- Closes a delivery robot's upper cargo bay and carries the door drives and electronics. Datum: robot's middle, x forward.
- Cargo liner below runs from x -185 to 55, 334 mm wide, with side flanges out to y ±186 from x -130 to 50; tapping screws of 4.2 mm at x -110 and 30, y ±179.
- Two door gearmotors on top, shafts down at x 150, y ±162; M3 screws from below at x 141 and 159, y ±138 and ±171. Torque up to 2 N m.
- Doors open by 90° about these shafts. At the roof's level their rear edges start at x 98, y ±206 and swing inward, 68 mm from the shafts, to x 106, y ±110.
- Two solenoid bolts, 8 mm, through it at x 185, y ±30; M4 screws at y ±10 and ±50.
- Computer: M4 screws at x -122 and 12, y -72.
- Circuit board: M3 standoffs at x -130 and 20, y 17 and 127, and at (-45, 77).
- Head above: 4.2 mm screws from below at x -150 and 20, y ±149.
- Skin inside: superellipse of exponent 4, 460 x 410 mm, centre x -9.
- 100 a year.

Everything here mounts on one level, so the roof is a flat plate: 3 mm aluminium 5052-H32, laser-cut, drilled in a jig and anodised.

Over the cargo it covers the liner, 374 mm wide at most. In front of the liner it narrows to 184 mm, which the doors' rear edges clear by 18 mm as they swing in, and runs on to x 205 to reach the bolts. Two ears widen it again to y ±176 under the gearmotors. Door torque and bolt forces act in the plane of the plate, where it is stiff.

Fixings follow from which side a screwdriver reaches. The liner and the bolts are screwed from above. The bolts' M4 threads are in the plate itself, about four turns in 3 mm. The computer gets self-clinching nuts in 5.4 mm holes, pressed in from below, and the board gets clinched standoffs in 4.2 mm holes. Gearmotor and head screws pass up through clearance holes of 3.4 and 4.5 mm.

The motor shafts pass through 9 mm holes, and the bolts slide in 8.4 mm.

The part in FreeCAD (millimetres):

```python
"""Upper roof."""

import math
import FreeCAD as App
import Part
from FreeCAD import Vector

SMALL_CLINCH_HOLE = 5.4
BOARD_FIXINGS = [(x, y) for x in (-75, 75) for y in (-55, 55)] + [(10, 5)]
ROOF_T = 3
BAY_REAR = -185
BAY_Y = 167
BAY_SCREWS = [(x, s * 179) for x in (-110, 30) for s in (-1, 1)]
LEAF_AXIS = (150, 162)
BOLT_AT = (185, 30)
BOLT_D = 8
BOLT_CASE = (26, 40)
LEAF_MOTOR_HOLES = [(x, y) for x in (-24, 9) for y in (-9, 9)]
HEAD_SCREWS = [(x, s * 149) for x in (-150, 20) for s in (-1, 1)]
ROBOT_COMPUTER_AT, ROBOT_COMPUTER, ROBOT_BOARD_AT = (-55, -72), (120, 100, 38), (-55, 72)


def both_sides(half):
    """An outline from its half at positive v."""
    return half + [(p[0], -p[1], *p[2:]) for p in reversed(half)]


def outline(corners):
    """A face from corners (u, v) or (u, v, radius)."""
    points, stops = [Vector(c[0], c[1], 0) for c in corners], []
    for k, (p, c) in enumerate(zip(points, corners)):
        a, b = (points[k - 1] - p).normalize(), (points[(k + 1) % len(points)] - p).normalize()
        r, half = sum(c[2:]), a.getAngle(b) / 2
        stops.append([p + a * (r / math.tan(half)), p + (a + b).normalize() * (r / math.sin(half) - r), p + b * (r / math.tan(half))] if r else [p])
    edges = []
    for here, ahead in zip(stops, stops[1:] + stops[:1]):
        if len(here) == 3:
            edges.append(Part.Arc(*here).toShape())
        if (ahead[0] - here[-1]).Length > 1e-6:
            edges.append(Part.LineSegment(here[-1], ahead[0]).toShape())
    return Part.Face(Part.Wire(edges))


def holes(shape, points, d):
    return shape.cut([Part.makeCylinder(d / 2, ROOF_T, Vector(x, y, 0)) for x, y in points])


def ears(length):
    return [(s * (length / 2 + 7), 0) for s in (-1, 1)]


def board_posts(centre):
    return [(centre[0] + x, centre[1] + y) for x, y in BOARD_FIXINGS]


LEAF_AXES = [(LEAF_AXIS[0], s * LEAF_AXIS[1]) for s in (1, -1)]
BOLTS = [(BOLT_AT[0], s * BOLT_AT[1]) for s in (1, -1)]
BOLT_SCREWS = [(x, y + u) for x, y in BOLTS for u, _ in ears(BOLT_CASE[0])]
LEAF_MOTOR_SCREWS = [(x + v, y + math.copysign(1, y) * u) for x, y in LEAF_AXES for u, v in LEAF_MOTOR_HOLES]
COMPUTER_SCREWS = [(ROBOT_COMPUTER_AT[0] + x, ROBOT_COMPUTER_AT[1]) for x, _ in ears(ROBOT_COMPUTER[0])]


def roof_plate():
    x, y = LEAF_AXIS
    plate = outline(both_sides([(205, 90, 20), (x + 14, y + 14, 8), (x - 14, y + 14, 8), (x - 14, 92, 10), (58, 92, 10), (58, 187, 4), (-135, 187, 10), (BAY_REAR, BAY_Y, 4)])).extrude(Vector(0, 0, ROOF_T))
    plate = holes(plate, BAY_SCREWS, 4.5)
    plate = holes(plate, LEAF_AXES, 9)
    plate = holes(plate, LEAF_MOTOR_SCREWS, 3.4)
    plate = holes(plate, BOLTS, BOLT_D + 0.4)
    return holes(plate, BOLT_SCREWS, 4)


part = roof_plate()
part = holes(part, HEAD_SCREWS, 4.5)
part = holes(part, COMPUTER_SCREWS, SMALL_CLINCH_HOLE)
part = holes(part, board_posts(ROBOT_BOARD_AT), 4.2)

result = part
Part.show(result)
```
